A spraying drone stands on four feet, and along each side a skid hangs just clear of the ground to catch it when it tips forward or back. From the skid's middle, two stays hold it at ±77 mm, level with the feet; each is drawn on by an M5 bolt and a sleeve nut 7 mm across, which enters the skid from its outer side. The skid's axis is 32 mm above level ground. Stays will be shaped to its surface, and rubber cushions that add 4 mm all round push onto its ends. It should touch before the drone has tipped by 10°, and before the spray lances do: they end 28 mm above the ground, 550 mm ahead of and behind the skid's middle. A hard landing can put 608 N on one end. It lives in mud and spray, and 800 are needed yearly.

Tipping sets the length. The cushions on a 25 mm tube hang 15.5 mm over the ground. With the ends 200 mm from the middle, 123 mm beyond the feet, they touch at about atan(15.5/123) = 7°. That is within 10°, but at their present length the lances, 473 mm beyond the feet, strike first, at atan(28/473) = 3.4°. To touch before them, the skid would have to reach more than 473 × 15.5/28 = 262 mm beyond the feet, which would load the nearer stay half as much again. So the lances' designer is asked to shorten them by 50 mm before the skid is made; they then strike at atan(78/473) = 9.4°, after the skid. Until they are shortened, the skid as drawn catches the drone too late.

The same overhang sets the strength. 608 N × 123 mm = 75 N·m at the stay. A 25 × 1.5 mm tube has a section modulus of 614 mm³, so it sees 122 MPa, about a quarter of the yield of 7075-T6.

Each stay's 7.3 mm hole passes through both side walls. There it lies near mid-height, where an upward load stresses the wall least.

The skid is stock tube sawn to 400 mm and drilled in two places, with nothing to bend or weld. Both ends are plain, so it fits either side of the drone. White paint protects it from mud and chemicals.

The part in build123d (millimetres):

```python
"""Skid, drawn standing on end: z runs along the tube from its middle, and x along the stays."""

import math
from build123d import *

SIDES = (1, -1)
LEG_Y = 77
SKID_HOLE = 7.3
SKID_D = 25
SKID_WALL = 1.5
SKID_L = 400
ADD, CUT = Mode.ADD, Mode.SUBTRACT
UP, DOWN = (0, 0, 1), (0, 0, -1)


def sleeve(bore, d, z0, z1, edge=0.0):
    """Half section of a plain ring, its outer edges broken if edge is given."""
    outer = [(d / 2 - edge, z1), (d / 2, z1 - edge), (d / 2, z0 + edge), (d / 2 - edge, z0)] if edge else [(d / 2, z1), (d / 2, z0)]
    return [(bore / 2, z1), *outer, (bore / 2, z0)]


def outline(points, plane=Plane.XY, corner=0.0):
    """A closed sketch. A third number makes an arc of that radius up to its point, clockwise if positive."""
    with BuildSketch(plane) as sketch:
        with BuildLine():
            for a, b in zip(points, [*points[1:], points[0]]):
                RadiusArc(a[:2], b[:2], b[2]) if len(b) > 2 else Line(a[:2], b)
        make_face()
        if corner:
            fillet(sketch.vertices(), corner)
    return sketch.sketch


def turned(profile, mode=ADD):
    revolve(outline(profile, Plane.XZ), Axis.Z, mode=mode)


def rod(d, start, length, along=UP, mode=ADD, draft=0.0):
    """A cylinder, or with draft a cone that narrows away from its start."""
    plane, narrow = Plane(start, z_dir=along), length * math.tan(math.radians(draft))
    add(Solid.make_cone(d / 2, d / 2 - narrow, length, plane) if draft else Solid.make_cylinder(d / 2, length, plane), mode=mode)


def hole(d, start, depth, along=DOWN, draft=0.0):
    rod(d, start, depth, along, CUT, draft)


with BuildPart() as skid:
    turned(sleeve(SKID_D - 2 * SKID_WALL, SKID_D, -SKID_L / 2, SKID_L / 2))
    for s in SIDES:
        hole(SKID_HOLE, (-SKID_D / 2, 0, s * LEG_Y), SKID_D, (1, 0, 0))

result = skid.part
```
